- Job: joins the lift arm of a vacuum glass lifter to the shackle on the crane hook.
- Datum: depth from the glass, height above the lifter's rotation axis.
- Lift arm: upright steel box tube, 120.65 mm wide and 50.8 mm deep, 3 mm walls. Its wide faces lie at depths of 142.6 and 193.4 mm and its top end at 562 mm. The wide walls may be slotted from the top.
- Shackle: 19 mm bolt, 34 mm between its eyes. The bolt's axis lies at 606 mm height and 160 mm depth. For tall panes it moves to 194 mm depth.
- Pad stems turn past behind, with their tips at 135.3 mm depth; a pad pushed fully in brings its stem 5 mm nearer.
- Load: 6.7 kN in use, leaning 15° to 18° away from the glass; twice that in the test.
- Outdoors, 200 a year.

The shackle needs two bolt positions above a thin-walled tube, with the load led into both wide walls. A flat plate on edge does this. It is laser-cut from 12.7 mm S355 and needs no tool.

The plate drops 126 mm into the slotted tube and is welded to both walls, so the 3 mm walls are loaded along their length and not at one spot. Its rear edge lies flush with the tube there.

Both eyes are 21 mm, which lets the 19 mm bolt in easily. In use the bolt presses with 6,700 / (19 × 12.7) = 28 MPa. There are 17.5 mm of steel above each eye and 13 mm between them.

Behind the first eye I leave 11.5 mm. That puts the plate's edge at 138 mm depth, 2.7 mm in front of the stems' tips at rest. A stem pushed fully in can still touch it; more room would cost steel behind the eye or a greater lean. The outer corners are rounded, so that nothing sharp meets the shackle or a hand.

The part in CadQuery (millimetres):

```python
"""Lifting lug. Drawn about the eye in which the pane hangs nearest to plumb."""

import cadquery as cq

PLATE = 12.7
LIFT_T = 50.8
LIFT_Z = 168  # the inner pads' stems turn past behind the arm
EYE_D = 21
LUG_FOOT = 436
SHACKLE_UP = 606
SHACKLE_Z, EYE_BACK, EYE_PITCH = 160, 22, 34  # as near the glass as the turning pad stems allow


def plate(corners, thickness, holes=()):
    """A flat plate with holes (x, y, diameter)."""
    part = cq.Workplane("XY").polyline([c[:2] for c in corners]).close().extrude(thickness)
    for x, y, radius in (c for c in corners if len(c) > 2 and c[2]):
        corner = cq.selectors.NearestToPointSelector((x, y, thickness / 2))
        part = part.edges("|Z").edges(corner).fillet(radius)
    for x, y, d in holes:
        part = part.faces(">Z").workplane(origin=(x, y, 0)).hole(d)
    return part


rear, foot, front = LIFT_Z - LIFT_T / 2 - SHACKLE_Z, LUG_FOOT - SHACKLE_UP, EYE_PITCH + 28
corners = [(rear, foot), (50, foot, 5), (50, -75, 30), (front, -25, 25), (front, 28, 27), (-EYE_BACK, 28, EYE_BACK), (-EYE_BACK, -20, 20), (rear, -36, 10)]

result = plate(corners, PLATE, [(0, 0, EYE_D), (EYE_PITCH, 0, EYE_D)])
```
